- Lower tray of a bench furnace. Carries the electrics and joins the cabinet to its feet; total weight 463 N.
- Datum, mm: x from the centreline, y from the cabinet's front, z from the bench.
- Feet, M5: x ±185, y 55 and 435, tops at z 15.
- Front frame, back face y 1.5: screws at x 0 and ±120, z 31.
- From below: side panel x −194, y 100 and 300; console x ±170, y 14.
- Rear, plane y 477: side panels x ±197, z 50 and 150; deck x ±165, z 152.
- Snap-in inlet, 27.5 wide x 32 high: x −130, z 80.
- 80 mm fan, holes 71.5 square: x 110, z 85; finger-safe.
- M4: heat sink x 75/145, y 325/375; rail x −71/21, y 300; earths (−170, 410), (−95, 410), (−100, 60).
- M3 supply: x −90, y 130.5/169.5.
- Wiring needs tying down.
- Side panels' inner faces: x ±208.5.
- 400 a year.

Nearly everything here is a hole at a given place in a floor or an upright wall, so one bent sheet does the work. I take 1.5 mm DC01, laser-cut, bent and powder coated. Powder insulates, and the sheet itself links the earth leads, so both faces must be masked 12 mm wide round each of the three earth holes. At 400 a year no press tool is needed.

The rear edge rises to z 166. That wall takes inlet and fan, and still has metal above the deck's screws at z 152. The front flange is 24 mm high, to reach past the frame's screws at z 31. Flanges of 16 mm stiffen the long sides between the feet.

The fan's guard is cut into the wall itself: nine slots, 5 mm wide at a pitch of 8, so no separate grille is needed. Tapping screws bite in 2.8 mm holes. Feet, heat sink, rail and earths get clinched nuts or studs, which can't turn while they are tightened. Pairs of short slots leave bridges in the floor for cable ties.

CAD program (CadQuery, mm):

```python
"""Base."""

import cadquery as cq

BOTH = (-1, 1)

T, R = 1.5, 1.5  # thickness, inner bend radius
BEND, SEAM = T + R, 0.2
PILOT = 2.8
M4 = 4
M4_CLEAR = 4.5
M3_CLEAR = 3.4
FOOT = 15
DEPTH = 480
INNER = 205  # half width of base and deck
FLOOR = FOOT + T
WALL = 166
WALL_Y = DEPTH - 2 * T
SEAM_X = 197  # line of the cabinet's screws
SIDE_TOP, FRONT_TOP = FOOT + 16, FOOT + 24
FEET = [(s * 185, y) for s in BOTH for y in (55, 435)]
VENT_W = 5
INLET = (-130, 80)  # IEC 60320 C14
INLET_CUT = (27.5, 32)
FAN, FAN_PITCH = (110, 85), 71.5
SINK = (110, 350)
SINK_W = 56
SINK_FOOT = 14
RAIL = (-25, 300)
SUPPLY = (-90, 150)
BASE_EARTHS = [(-170, 410), (-95, 410), (-100, 60)]
MAINS_TIES = [(-150, 90), (-150, 205), (-150, 340), (-47, 400)]
SIGNAL_TIES, PROBE_TIES = [(40, y) for y in (80, 220, 360)], [(56, y) for y in (90, 190, 290, 390)]
FRAME_SCREWS = [(x, 31) for x in (-120, 0, 120)]
CONSOLE_SCREWS = [(s * 170, 14) for s in BOTH]
DECK_SCREWS = [(s * 165, 152) for s in BOTH]
SIDE_SCREWS = [(s * SEAM_X, z) for s in BOTH for z in (50, 150)]
SIDE_FLOOR_SCREWS = [(-194, y) for y in (100, 300)]
SINK_NUTS = [(SINK[0] + s * (SINK_W + SINK_FOOT) / 2, SINK[1] + t * 25) for s in BOTH for t in BOTH]
RAIL_NUTS = [(RAIL[0] + s * 46, RAIL[1]) for s in BOTH]
BASE_STUDS = SINK_NUTS + RAIL_NUTS
SUPPLY_SCREWS = [(SUPPLY[0], SUPPLY[1] + s * 19.5) for s in BOTH]
FAN_SCREWS = [(FAN[0] + s * FAN_PITCH / 2, FAN[1] + t * FAN_PITCH / 2) for s in BOTH for t in BOTH]


def block(a, b):
    """A box between two corners."""
    return cq.Workplane("XY").box(*(q - p for p, q in zip(a, b)), centered=False).translate(a)


def channel(plane, a, b, top_a, top_b, width):
    """The floor with a flange bent up at `a` and at `b`, drawn in section."""
    return (
        plane.moveTo(a, top_a)
        .lineTo(a, FOOT + BEND)
        .tangentArcPoint((BEND, -BEND))
        .lineTo(b - BEND, FOOT)
        .tangentArcPoint((BEND, BEND))
        .lineTo(b, top_b)
        .lineTo(b - T, top_b)
        .lineTo(b - T, FOOT + BEND)
        .tangentArcPoint((-R, -R))
        .lineTo(a + BEND, FLOOR)
        .tangentArcPoint((-R, R))
        .lineTo(a + T, top_a)
        .close()
        .extrude(width)
    )


def holes(plane, places, d):
    return plane.pushPoints(places).circle(d / 2).extrude(T)


# sheet with four flanges; front and back cover the ends of the sides
base = channel(
    cq.Workplane("XZ", origin=(0, WALL_Y - BEND, 0)),
    -INNER, INNER, SIDE_TOP, SIDE_TOP, WALL_Y - T - 2 * BEND,
).union(
    channel(
        cq.Workplane("YZ", origin=(-INNER + BEND, 0, 0)),
        T, WALL_Y, FRONT_TOP, WALL, 2 * (INNER - BEND),
    )
)
for x in (-INNER, INNER - T):
    base = base.union(block((x, 2 * T + SEAM, FOOT + BEND), (x + T, WALL_Y - T - SEAM, SIDE_TOP)))
for y, top in ((T, FRONT_TOP), (WALL_Y - T, WALL)):
    base = base.union(block((-INNER, y, FOOT + BEND), (INNER, y + T, top)))

floor = cq.Workplane("XY", origin=(0, 0, FOOT))
front = cq.Workplane("XZ", origin=(0, 2 * T, 0))
back = cq.Workplane("XZ", origin=(0, WALL_Y, 0))

base = base.cut(back.center(*INLET).rect(*INLET_CUT).extrude(T).edges("|Y").fillet(1.5))

# finger guard
for i in range(-4, 5):
    length = (78, 76, 70, 60, 42)[abs(i)]
    base = base.cut(back.center(FAN[0], FAN[1] + 8 * i).slot2D(length, VENT_W).extrude(T))

# bridges for cable ties
ties = [(x + s * 4.5, y) for x, y in MAINS_TIES + SIGNAL_TIES + PROBE_TIES for s in BOTH]
base = base.cut(floor.pushPoints(ties).slot2D(8, 3, 90).extrude(T))

base = (
    base.cut(holes(front, FRAME_SCREWS, PILOT))
    .cut(holes(back, SIDE_SCREWS + DECK_SCREWS, PILOT))
    .cut(holes(floor, SIDE_FLOOR_SCREWS + CONSOLE_SCREWS, PILOT))
    .cut(holes(floor, SUPPLY_SCREWS, M3_CLEAR))
    .cut(holes(back, FAN_SCREWS, M4_CLEAR))
    .cut(holes(floor, FEET, 6.4))
    .cut(holes(floor, BASE_EARTHS + BASE_STUDS, M4))
)

result = base
```
